- Holds up the small rear deck of a robot, together with one more post.
- Datum: top of the base's plate; z up, in mm.
- Base plate: 2.2 thick, with a 3.4 hole. An M3 x 8 pan-head screw comes up through it from below.
- Deck: underside at z 19, 4 thick, with an M3 threaded insert 4 long, flush with its underside.
- The deck must come off again with the screws from below, while the post stays with it.
- Tightening torque: 0.4 N m at each end, held with a small spanner. Loads in use are a few newtons.
- Free space: a 10 circle round the axis.
- Dry indoor air.
- Quantity: two a year.

Tightening loads this post harder than the deck does: 0.4 N m on M3 gives about 0.4 / (0.2 x 0.003) = 670 N. That calls for metal threads. Free-cutting steel turns cleanly from hexagon bar, and zinc plating keeps off rust.

The body is 19 mm long, to match the gap. At 5.5 mm across flats it takes a common spanner and leaves 1.25 mm of wall round the M3 thread.

The upper end is a 4.2 mm stud, which reaches right through the insert. A neck of 2.4 mm diameter and 1 mm length lets the thread run out, so that the shoulder seats flat. The neck carries 670 N / 4.5 mm² = 150 MPa, well inside this steel's strength.

The lower end is tapped 7.5 mm deep. The screw enters 8 - 2.2 = 5.8 mm, so it clamps before it bottoms. The drill goes to 9 mm, for the tap's lead.

The model, in CadQuery:

```python
"""Long standoff."""

import math

import cadquery as cq

PLATE_TOP = 24
DECK_T = 4
DECK_TOP = 47
DECK_LOW = DECK_TOP - DECK_T
STANDOFF_CHAMFER = 0.3
LONG_STANDOFF = dict(length=DECK_LOW - PLATE_TOP, flats=5.5, d=3, pitch=0.5, stud=4.2, neck=2.4, relief=1, tapped=7.5, drilled=9)


def standoff(length, flats, d, pitch, stud, neck, relief, tapped, drilled):
    """A hexagon pillar, tapped below, with a threaded stud above."""
    core = d - pitch
    pillar = cq.Workplane("XY").polygon(6, flats / math.cos(math.pi / 6)).extrude(length)
    threaded_stud = (
        cq.Workplane("XZ")
        .polyline([(0, length), (neck / 2, length), (neck / 2, length + relief), (d / 2, length + relief), (d / 2, length + stud - STANDOFF_CHAMFER),
                   (d / 2 - STANDOFF_CHAMFER, length + stud), (0, length + stud)])
        .close()
        .revolve(360, (0, 0, 0), (0, 1, 0))
    )
    tapped_hole = (
        cq.Workplane("XZ")
        .polyline([(0, 0), (d / 2, 0), (d / 2, tapped), (core / 2, tapped), (core / 2, drilled), (0, drilled + 0.3 * core)])
        .close()
        .revolve(360, (0, 0, 0), (0, 1, 0))
    )
    return pillar.union(threaded_stud).cut(tapped_hole)


result = standoff(**LONG_STANDOFF)
```
